- Closes one end of a sealed, oil-filled transformer tank, cools the oil and yields as it swells.
- Heat: 790 W of the tank's 4,930 W, to still air without a fan. Count on 310 W/m².
- Swell: about 4.3 of the tank's 27 litres, while the pressure runs from -36 to +21 kPa. A valve opens at 26 kPa, and the tank is rated at 30 kPa. The oil's head adds about 8 kPa at the foot.
- Heights from the ground: the floor pan's upright face ends at 210. The rim's face starts at 903, in the same plane. Both joints must hold oil.
- Sideways it meets the long walls, whose inner faces are 520 mm apart.
- Room: 285 mm outward from the pan's face, and from 145 to 924 in height.
- Outdoors, -20 to 40 °C, oil up to 90 °C.
- 600 a year.

A flat sheet of 0.52 x 0.73 m would shed only about 120 W at 310 W/m², so the wall needs fins. Eight hollow ones, 200 deep and 700 high, give 8 x 2 x 0.2 x 0.7 = 2.24 m². With 0.33 m² of wall between them that makes 2.57 m², or about 800 W.

The wall is folded from one coil of S235, which welds readily to pan and rim. Only the fins' two ends then need seam welds. The fins stand at a pitch of 53 and hold 6 mm of oil.

The sheet is 1.6 mm. The swell sets how far the fins must move, so a thicker sheet would be strained more at its folds.

At 730 high, the wall laps the pan by 20 and the rim by 17. A plain margin of 15 above and below the fins carries the outer welds. Pan and rim also reach 5 and 2 mm past the fins' ends, to back them. Paint goes on after welding.

The model, in build123d:

```python
"""End wall. Its lower edge, z = 0, is 190 above the ground; y = 0 lies on the faces of pan and rim, and the fins point to +y."""

from build123d import *

TANK_W = 520
WALL_T = 1.6
WALL_H = 730
WALL_RIM = 15
FIN_GAP = 6
FIN_DEPTH = 200
FIN_PITCH = 53
END_FINS = 8
FIN_W = FIN_GAP + 2 * WALL_T
length = TANK_W
fins = END_FINS

fin_h = WALL_H - 2 * WALL_RIM
with BuildPart() as piece:
    Box(length, WALL_T, WALL_H, align=Align.MIN)
    for width, height, depth, mode in ((FIN_W, fin_h, FIN_DEPTH + WALL_T, Mode.ADD), (FIN_GAP, fin_h - 2 * WALL_T, FIN_DEPTH, Mode.SUBTRACT)):
        with BuildSketch(Plane.XZ):
            with Locations((length / 2, WALL_H / 2)), GridLocations(FIN_PITCH, 0, fins, 1):
                Rectangle(width, height)
        extrude(amount=-depth, mode=mode)

result = piece.part
```
